Where a robot's joint turns, this ring keeps dust and splashes out of the gap between the housing and the next link.

- Datum: the edge of a rubber band that turns with the link and pushes on the ring with 65 to 100 N. The band spans radii of 72.5 to about 75 mm.
- Housing: end face at 1.0 mm, with a recess of 73.5 mm radius whose turned floor lies at 2.7 mm and starts at 71.8 mm radius. The ring seals against this floor.
- The link's collar inside it has a radius of 71.3 mm.
- Speed: 120°/s, both ways, without grease.
- From 0 °C to about 70 °C; all metal round it is aluminium.
- 8,000 a year, two to an arm.

Dry sliding at 0.15 m/s under a light load suits PTFE, but not plain PTFE: at 0.2 MPa that wears by about 0.1 mm in a kilometre of sliding, some 2,200 turns, and after 0.2 mm the rim lies on the housing. The ring is therefore of PTFE filled with 20% aromatic polyester, which wears of the order of a hundred times more slowly and spares the floor's soft aluminium; glass or carbon would score it, and the rough floor would then wear the ring. It is thin and plain, so it is turned.

It is 2.7 mm high, exactly from the band to the recess floor. A rim 0.8 mm thick reaches out to 74.3 mm radius to give the band a broad face, and stays 0.2 mm clear of the housing's end. The body above it spans 71.7 to 73.1 mm radius. About 500 mm² of it touches the floor, so 100 N makes 0.2 MPa.

PTFE grows about five times as much as aluminium, and jumps in size near 19 °C, which sets the side gaps. The ring is therefore measured at 25 °C. The figures here are for plain PTFE; the filling lowers them a little. At 70 °C the ring's radius gains some 0.33 mm on the recess, and there is 0.4 mm outside. Down to 0 °C PTFE shrinks by about 0.5%, so the ring closes on the collar by 0.32 mm. With a gap of only 0.2 mm inside it would grip the collar by 0.12 mm; its bore of 71.7 mm radius gives 0.4 mm, which leaves 0.08 mm. The floor starts at 71.8 mm, so no sealing face is lost. The upper outer edge has a 0.2 mm chamfer to clear the recess's corner.

CAD program (CadQuery, mm):

```python
"""Large sliding ring, of PTFE filled with 20% aromatic polyester."""

import cadquery as cq

SLIDE_H, SLIDE_RIM = 2.7, 0.8

r = 75
recess_r, band_r, collar_r = r - 1.5, r - 1, r - 3.7


def sliding_ring_outline():
    """The band bears on its rim, and its top seals and slides on the turned floor of the housing's recess."""
    inner, outer, rim_r = collar_r + 0.4, recess_r - 0.4, band_r + 0.3  # room to shrink when it is cold, and to grow when it is warm
    return [(inner, 0), (rim_r, 0), (rim_r, SLIDE_RIM), (outer, SLIDE_RIM),
            (outer, SLIDE_H - 0.2), (outer - 0.2, SLIDE_H), (inner, SLIDE_H)]


points = sliding_ring_outline()

result = cq.Workplane("XZ").polyline(points).close().revolve(360, (0, 0, 0), (0, 1, 0))
```
